This tube carries a small boat's propeller shaft through the hull and holds its grease. Distances run forward along the shaft from the propeller's middle.

The shaft is 4 mm and turns at 5,000 rpm. It runs in two flanged bronze bearings, with bodies 6.15 mm in diameter and 13 long and flanges 7.8 x 2; their outer faces are at 12.2 and 159. A brass strut lies along the tube's top from 18 to 40. A brass gland bored 8.1 sits at 116 to 130, where the tube enters the hull, and both brass pieces must join it watertight and for good. From 130 forward, a motor housing bored 8.05 slides over it and takes its line from it. A grease nipple in that housing points down at the tube from above at 140. Spare grease should leave outside the hull, clear of the strut. Fresh water, 1,000 a year.

The gland and the housing call for 8 mm outside, and the strut and gland want soldering, so I use drawn brass tube, C260, 8 x 1 mm. It needs no turning outside; it is only sawn to 142.8 mm, the distance between the bearings' flanges.

The tube's own 6 mm bore is too small for the bearings. Both ends are reamed to 6.2 mm, 14 deep, which leaves 0.05 mm for adhesive and a 0.9 mm wall. The seats are 1 mm deeper than the bearings, so the flanges always land on the tube's ends. Between the seats the bore leaves 1 mm round the shaft for grease.

A 2.5 mm hole on top at 140 meets the nipple, just clear of the forward bearing, which ends at 144. A 1.5 mm hole underneath at 32 lets spare grease out, beyond the aft bearing's end at 27.2 and opposite the strut. New grease therefore pushes the old along nearly all the room between the bearings.

The model, in build123d:

```python
"""Stern tube. z runs forward along the shaft from the propeller's middle, and s is a distance along it; y points up."""

from build123d import *

TUBE_D, TUBE_WALL, TUBE_S = 8, 1, (14.2, 157)
TUBE_SEAT = (6.2, 14)  # diameter and depth, reamed in each end
NIPPLE_S = 140
TUBE_HOLES = [(NIPPLE_S, 2.5, 1), (32, 1.5, -1)]  # s, diameter and side: the grease goes in by one, and what is spare leaves outside the hull by the other

with BuildPart() as tube:
    with BuildSketch(Plane.XY.offset(TUBE_S[0])):
        Circle(TUBE_D / 2)
        Circle(TUBE_D / 2 - TUBE_WALL, mode=Mode.SUBTRACT)
    extrude(amount=TUBE_S[1] - TUBE_S[0])
    with Locations((0, 0, TUBE_S[0]), (0, 0, TUBE_S[1])):
        Cylinder(TUBE_SEAT[0] / 2, 2 * TUBE_SEAT[1], mode=Mode.SUBTRACT)
    for s, d, side in TUBE_HOLES:
        with BuildSketch(Plane((0, 0, s), z_dir=(0, side, 0))):
            Circle(d / 2)
        extrude(amount=TUBE_D, mode=Mode.SUBTRACT)

result = tube.part
```
